A small soccer robot carries a battery pack on each flank, between two wheel motors. This part holds one pack; 12 are needed a year.

Datum: the inner cell's axis where it meets the base plate, x pointing out of the robot.
- Pack: two upright 23 mm cells at x = 0 and 23, 36 mm tall, 88 g. A connector cap, 8 mm high, stands on top from x = 4.5 to 18.5.
- The pack goes in and out along x, by hand, without tools.
- Base plate: M3 threads at x = 0 and 23. Deck: 50 mm above the base.
- Motors flank it from 14 to 36 mm up. There, stay within 15 + 0.67x mm of the x axis on each side.
- Nothing beyond x = 40.
- A strap, 10 × 1.2 mm, goes round the pack, centred 33.5 mm up, and must not slip off.
- A collision pushes the pack sideways with 60 N.

The pack must snap in, stay down and leave by hand, which suits springy nylon. Printing PA12 from powder gives fingers, lip and belt loop in one piece, without a mould for 12 a year.

The 1.8 mm wall follows the cells with 0.2 mm of play and is 8.5 mm high, so it stays below the motors. It ends in two fingers whose barbs reach 0.8 mm inside the pack's width. Over some 11 mm of free length that bends them by about 1.7% strain. A ramped tongue leads the pack up on to the 3.5 mm floor, where the screw heads lie 0.5 mm deep.

A 9 mm wide spine rises at the inner end, where the motors leave little room, and its lip holds the pack down. The loop behind it keeps the strap. In the 60 N collision the strap takes about 31 N, 25 mm above the wall: 31 × 25 / 24 = 32 MPa in the spine, below the nylon's strength of about 45.

The part in build123d (millimetres):

```python
"""Battery cradle."""

from build123d import *

CELL_D, PACK_H = 23, 36  # 4/5 sub-C cells, with tabs and sleeve
SCREW_SINK = 0.5  # the cradles' screws lie so far under the pack
CRADLE_FLOOR, CRADLE_H, CRADLE_WALL, CRADLE_PLAY, CRADLE_BARB = 3.5, 8.5, 1.8, 0.2, 0.8
SPINE_W, LIP_L, FINGER_ROOT, TONGUE_W, RAMP, RAMP_TIP = 9, 6, 16, 16, (27, 33.5), 0.4
STRAP_Z, STRAP_W, STRAP_T, BELT_LOOP_W = 28.5, 10, 1.2, 5  # over the cradle's underside
CLEAR = {2: 2.4, 2.5: 2.9, 3: 3.4}
SUNK_HEAD = 2.24  # ISO 10642: head over thread diameter
DOWN = (0, 0, -1)
ON_BASE = (Align.CENTER, Align.CENTER, Align.MIN)


def drilled(at, along, d, depth):
    return {"at": at, "along": along, "d": d, "depth": depth}


def sunk(at, along, size, depth):
    return drilled(at, along, CLEAR[size], depth) | {"countersink": SUNK_HEAD * size}


def cut_holes(holes):
    """Sinks a table of holes into the part."""
    for hole in holes:
        with Locations(Plane(hole["at"], z_dir=hole["along"])):
            Cylinder(hole.get("ream", hole["d"]) / 2, hole["depth"], align=ON_BASE, mode=Mode.SUBTRACT)
            if "tap" in hole:
                Cylinder(hole["tap"] / 2, hole["tap_depth"], align=ON_BASE, mode=Mode.SUBTRACT)
            if "countersink" in hole:
                Cone(hole["countersink"] / 2, 0, hole["countersink"] / 2, align=ON_BASE, mode=Mode.SUBTRACT)


def tray(height, arc):
    """The floor and wall that a pack snaps into, along -x; the wall's inner end runs through so many degrees."""
    inside = CELL_D / 2 + CRADLE_PLAY
    outside, barb, tip = inside + CRADLE_WALL, CELL_D / 2 - CRADLE_BARB, CELL_D + 7.5
    with BuildPart() as part:
        with BuildSketch():  # the wall ends in two spring fingers
            Polygon((0, inside), (CELL_D + 2, inside), (CELL_D + 4.3, barb), (tip, outside - 0.9), (tip, outside), (0, outside))
            mirror(about=Plane.XZ)
            with BuildLine():
                CenterArc((0, 0), inside + CRADLE_WALL / 2, 180 - arc / 2, arc)
            trace(line_width=CRADLE_WALL)
        extrude(amount=height)
        with BuildSketch():
            Circle(inside)
            Rectangle(FINGER_ROOT, 2 * inside, align=(Align.MIN, Align.CENTER))
            SlotCenterPoint((RAMP[1] / 2, 0), (RAMP[1] - TONGUE_W / 2, 0), TONGUE_W)
        extrude(amount=CRADLE_FLOOR)
        with BuildSketch(Plane.XZ):  # the floor's nose leads the pack up from the base
            Polygon((RAMP[0], CRADLE_FLOOR), (RAMP[1], RAMP_TIP), (RAMP[1], CRADLE_FLOOR))
        extrude(amount=TONGUE_W / 2, both=True, mode=Mode.SUBTRACT)
    return part.part


CRADLE_HOLES = [hole for x in (0, CELL_D) for hole in (drilled((x, 0, CRADLE_FLOOR), DOWN, SUNK_HEAD * 3, SCREW_SINK), sunk((x, 0, CRADLE_FLOOR - SCREW_SINK), DOWN, 3, CRADLE_FLOOR))]

inside, headroom = CELL_D / 2 + CRADLE_PLAY, CRADLE_FLOOR + PACK_H + 2 * CRADLE_PLAY
outside, slit = inside + CRADLE_WALL, STRAP_T + 2 * CRADLE_PLAY
with BuildPart() as part:
    add(tray(CRADLE_H, 180))
    with BuildSketch():  # the spine carries a lip that holds the pack down
        Circle(outside)
        with Locations((LIP_L - inside, 0)):
            Rectangle(CELL_D, SPINE_W, align=(Align.MAX, Align.CENTER), mode=Mode.INTERSECT)
    extrude(amount=headroom + CRADLE_WALL)
    with BuildSketch(Plane.XZ), Locations((-outside, STRAP_Z + STRAP_W / 2)):  # a belt loop keeps the strap
        Rectangle(2 * (slit + STRAP_T), STRAP_W + 2 * (CRADLE_PLAY + CRADLE_WALL))
        Rectangle(slit, STRAP_W + 2 * CRADLE_PLAY, align=(Align.MAX, Align.CENTER), mode=Mode.SUBTRACT)
    extrude(amount=BELT_LOOP_W / 2, both=True)
    with Locations((0, 0, CRADLE_FLOOR)):
        Cylinder(inside, headroom - CRADLE_FLOOR, align=ON_BASE, mode=Mode.SUBTRACT)
    cut_holes(CRADLE_HOLES)

result = part.part
```
